The knee supports of a training seat stand on a post whose upper part telescopes. Design the fixed outer member. Lengths run along the post from its pivot.
- Inside it slides a 40 mm square stem, in two plastic guides 30 mm long that need a wall of about 4 mm. Their centres are at 265 and 440.
- Two steel cheeks, 60 mm apart, hold the member from below and reach up to 300.
- An index plunger with an M16 body locks the stem from the front at 292.
- An M8 screw enters the stem's slot from the rear at 340 and limits its travel.
- The legs push forward with 1,500 N and lift with 1,300 N. With the post at its steepest lean, that bends the member with 950 N m at the top of the cheeks.
- Indoors, wiped with disinfectant.

A square stem wants a square sleeve, and 60 × 60 × 6 mm precision tube answers both neighbours. It fits between the cheeks, and its 48 mm inside leaves 4 mm for the guides. S235 is enough and welds easily; bare, it would rust under the disinfectant, so the post is painted after welding. At the top of the cheeks, 950 N m gives about 65 MPa where the plunger's hole weakens the section.

I saw it 270 mm long, from 185 to 455. The upper end is flush with the upper guide, so the stem is held as high as possible. The lower end overlaps the cheeks by 115 mm for the welds.

The rest is holes, drilled in a jig. The front has 17 mm for the plunger. The rear has 9 mm for the travel screw and two M4 threads, whose screws peg the guides in place. Plunger and travel screw need more thread than a 6 mm wall gives, so bosses are welded over their holes.

The model, in FreeCAD:

```python
"""Post tube. Its lower end, 185 from the pivot, lies on z = 0; the front faces -Y."""

import FreeCAD as App
import Part
from FreeCAD import Vector

SLEEVE_SIDE, SLEEVE_WALL, SLEEVE_FROM, SLEEVE_TO = 60, 6, 185, 455
LINER_ZS = (265, 440)
PLUNGER_Z = 292
STEM_STOP_Z = 340
Y = Vector(0, 1, 0)
CLEARANCE = {3: 3.4, 4: 4.5, 5: 5.5, 6: 6.6, 8: 9, 10: 11, 12: 13.5, 16: 17.5}


def drill(shape, d, depth, points, way):
    """Holes from points on a face; way points out of the face."""
    return shape.cut([Part.makeCylinder(d / 2, depth, p, way * -1) for p in points])


def rounded_box(width, height, length, radius):
    """A box centred on the Z axis, with its upright edges rounded."""
    box = Part.makeBox(width, height, length, Vector(-width / 2, -height / 2, 0))
    upright = [e for e in box.Edges if e.BoundBox.ZLength > length / 2]
    return box.makeFillet(radius, upright)


def box_section(width, height, wall, length):
    """Square or rectangular precision tube, EN 10305-5."""
    outer = rounded_box(width, height, length, 2 * wall)
    inner = rounded_box(width - 2 * wall, height - 2 * wall, length, wall)
    return outer.cut(inner)


half = SLEEVE_SIDE / 2
tube = box_section(SLEEVE_SIDE, SLEEVE_SIDE, SLEEVE_WALL, SLEEVE_TO - SLEEVE_FROM)
tube = drill(tube, 17, SLEEVE_WALL, [Vector(0, -half, PLUNGER_Z - SLEEVE_FROM)], Y * -1)
tube = drill(tube, 4, SLEEVE_WALL, [Vector(0, half, z - SLEEVE_FROM) for z in LINER_ZS], Y)
tube = drill(tube, CLEARANCE[8], SLEEVE_WALL, [Vector(0, half, STEM_STOP_Z - SLEEVE_FROM)], Y)

result = tube
Part.show(result)
```
